At the end of a massage robot's forearm, this part houses the last joint drive and hangs on the output of the joint before it, whose axis crosses the drive's at right angles; all distances count from that crossing. The drive has a 70 mm flange that seats at 50 mm facing the tool, eight M3 screws on a 64 mm circle, a 3 mm pin on the same circle and a 58 mm pilot, and reaches 80 mm behind its seat; the other joint's 55 mm output plate ends at 41 mm to the side, with eight M3 threads round its rim at 45.5 mm, one of them at 47 mm, and its 70 mm bearing and screw heads end at 55 mm and the forearm's 76 mm rim at 62 mm. A light cap closes the rear at 78 mm with two M3 screws on a 66 mm circle, a 57 mm circuit board must come out there, and the joint drives with 36 N m at most; 200 a year. To set the zero of both joints, a two-pin gauge needs a hole 2.5 mm wide and 1.2 mm deep, 4 mm from this part's rim at each joint, on the side that faces you with the tool up and the forearm at the left.

Two hollow cylinders meeting at a right angle, with lands inside, suit a sand core, and at 200 a year a pattern costs little. I cast A356 with 4 mm walls, heat treat it to T6, and machine only the seats, the rear bore, the screw, pin and gauge holes and the three rims, which the pattern leaves 2 mm long.

The main tube is 78 mm outside. Its mouth is bored to 70.6 mm for the drive's flange, which leaves 3.7 mm of wall, and a land 10 mm deep behind the seat holds the pilot and the M3 threads. At the rear the bore narrows to 58 mm: the 57 mm board still passes, and the ring left round it has metal for the cap's screws. The core as drawn has no stock there, and sand can miss by more than the 0.5 mm left all round the board, so the core must be 54 mm across at the rear and the casting bored to 58 mm.

The side stub is 76 mm outside and stops 0.5 mm short of the forearm. It slides over the output plate and is screwed all round, because no key reaches a face inside. At 36 N m each screw carries 36/(0.0275 × 8) = 164 N. The odd hole lets the wrist go on one way only.

CAD program (CadQuery, mm):

```python
"""Wrist housing."""

import cadquery as cq

WRIST_OFFSET = 150
GAP, BREAK = 0.5, 0.5  # between two links; lead-in chamfer
CLEAR = {3: 3.4}
SUNK_HEAD = {3: (6.72, 2)}  # ISO 10642: head, key
PIN = 3
FLANGE_T = 3
RADIAL_BOLTS = 8
ODD_BOLT = 1.5

# One size of joint drive. Its z = 0 is the seat in the link, and +z points to the output.
RING = (70, 56, 38, 15)  # crossed roller bearing: outside, raceway, bore, width
FIXED = (64, 8, 3, 35)  # bolt circle, count, thread, screw length
SPLINE = (50, 6.5, 35.6, 52)  # circular spline: outside, width; flexspline: outside, bore of its rim
PLATE = (55, 10, 44, 4)  # output plate: outside, thickness; the link's bolt circle and thread
CASE = (58, 56, 48)  # motor housing: pilot, body, standoff circle

HEADS_Z = 3 * FLANGE_T + RING[3]
OUT_Z = HEADS_Z + 0.5 + SPLINE[1] + PLATE[1]

HUB_SINK, WRIST_SINK = 20, 27.5  # how far each drive's seat lies inside its link
RADIAL = (3, 16)  # thread and length of the screws round a sleeve
WALL, LAND = 4, 10
HUB_D, HUB_SEAM = 76, 88
WRIST_D = 78
WRIST_MOUTH = 77.5
WRIST_TAIL = 78
TAIL_BORE = 58
TAIL_PCD = 66
ZERO_MARK = (2.5, 1.2, 4)  # a two-pin gauge enters a hole on each side of the seam when the axis stands at zero: diameter, depth, from the seam

STUB_END = WRIST_OFFSET - HUB_SEAM - GAP
SEAT = WRIST_MOUTH - WRIST_SINK
MEET = -(STUB_END + GAP + HUB_SINK)


def zero_mark(d, x, z):
    """A gauge hole in the -y side of a round face."""
    return (
        cq.Workplane("XZ", origin=(x, ZERO_MARK[1] - d / 2, z))
        .circle(ZERO_MARK[0] / 2)
        .extrude(ZERO_MARK[1] + 1)
    )


def radial_hole(x, angle):
    """A countersunk screw hole through the hub's sleeve, turned about the hub from +z."""
    d, sink = CLEAR[RADIAL[0]], SUNK_HEAD[RADIAL[0]][0] + 0.6
    top, bottom = HUB_D / 2, PLATE[0] / 2 - 1
    return (
        cq.Workplane("XZ", origin=(x, 0, 0))
        .polyline([
            (0, bottom),
            (d / 2, bottom),
            (d / 2, top - (sink - d) / 2),
            (sink / 2 + 1, top + 1),
            (0, top + 1),
        ])
        .close()
        .revolve(360, (0, 0), (0, 1))
        .rotate((0, 0, 0), (1, 0, 0), angle)
    )


skin = (
    cq.Workplane("XY", origin=(0, 0, -WRIST_TAIL))
    .circle(WRIST_D / 2)
    .extrude(WRIST_TAIL + WRIST_MOUTH)
    .union(cq.Workplane("YZ").circle(HUB_D / 2).extrude(-STUB_END))
)

# What the core leaves hollow in a link, with the seat of the wrist's drive
room_r, pilot_r, seat_r = WRIST_D / 2 - WALL, CASE[0] / 2, (RING[0] + 0.6) / 2
wrist_room = (
    cq.Workplane("XZ")
    .polyline([
        (0, -WRIST_TAIL),
        (TAIL_BORE / 2, -WRIST_TAIL),
        (TAIL_BORE / 2, LAND - WRIST_TAIL),
        (room_r, LAND - WRIST_TAIL),
        (room_r, SEAT - LAND),
        (pilot_r, SEAT - LAND),
        (pilot_r, SEAT - BREAK),
        (pilot_r + BREAK, SEAT),
        (seat_r, SEAT),
        (seat_r, WRIST_MOUTH - BREAK),
        (seat_r + BREAK, WRIST_MOUTH),
        (0, WRIST_MOUTH),
    ])
    .close()
    .revolve(360, (0, 0), (0, 1))
)

# The steps inside the link that a drive's output plate goes into
heads = MEET + HEADS_Z + FIXED[2] + 1
out = MEET + OUT_Z
hub_r, way_r, plate_r, clear_r = HUB_D / 2 - WALL, PLATE[0] / 2 - 6, PLATE[0] / 2, (RING[0] + 1) / 2
hub_room = (
    cq.Workplane("XY")
    .polyline([
        (0, 0),
        (0, hub_r),
        (out + WALL, hub_r),
        (out + WALL, way_r),
        (out, way_r),
        (out, plate_r),
        (heads + BREAK, plate_r),
        (heads, plate_r + BREAK),
        (heads, clear_r),
        (-STUB_END + BREAK, clear_r),
        (-STUB_END, clear_r + BREAK),
        (-STUB_END, 0),
    ])
    .close()
    .revolve(360, (0, 0), (1, 0))
)

part = skin.cut(wrist_room).cut(hub_room)

# One screw is out of line with the others, so that the link goes on one way only.
radial_x = out - PLATE[1] / 2 + 0.5
for k in range(RADIAL_BOLTS):
    part = part.cut(radial_hole(radial_x - ODD_BOLT * (k == 0), 360 * k / RADIAL_BOLTS))

fixed_holes = (
    cq.Workplane("XY", origin=(0, 0, SEAT))
    .polarArray(FIXED[0] / 2, 180 / FIXED[1], 360, FIXED[1])
    .circle(FIXED[2] / 2)
    .extrude(-LAND)
)
seat_pin = (
    cq.Workplane("XY", origin=(FIXED[0] / 2, 0, SEAT))
    .circle(PIN / 2)
    .extrude(-LAND)
)
tail_holes = (
    cq.Workplane("XY", origin=(0, 0, -WRIST_TAIL))
    .pushPoints([(TAIL_PCD / 2, 0), (-TAIL_PCD / 2, 0)])
    .circle(3 / 2)
    .extrude(LAND)
)

result = (
    part.cut(fixed_holes)
    .cut(seat_pin)
    .cut(tail_holes)
    .cut(zero_mark(HUB_D, -STUB_END + ZERO_MARK[2], 0))
    .cut(zero_mark(WRIST_D, 0, WRIST_MOUTH - ZERO_MARK[2]))
)
```
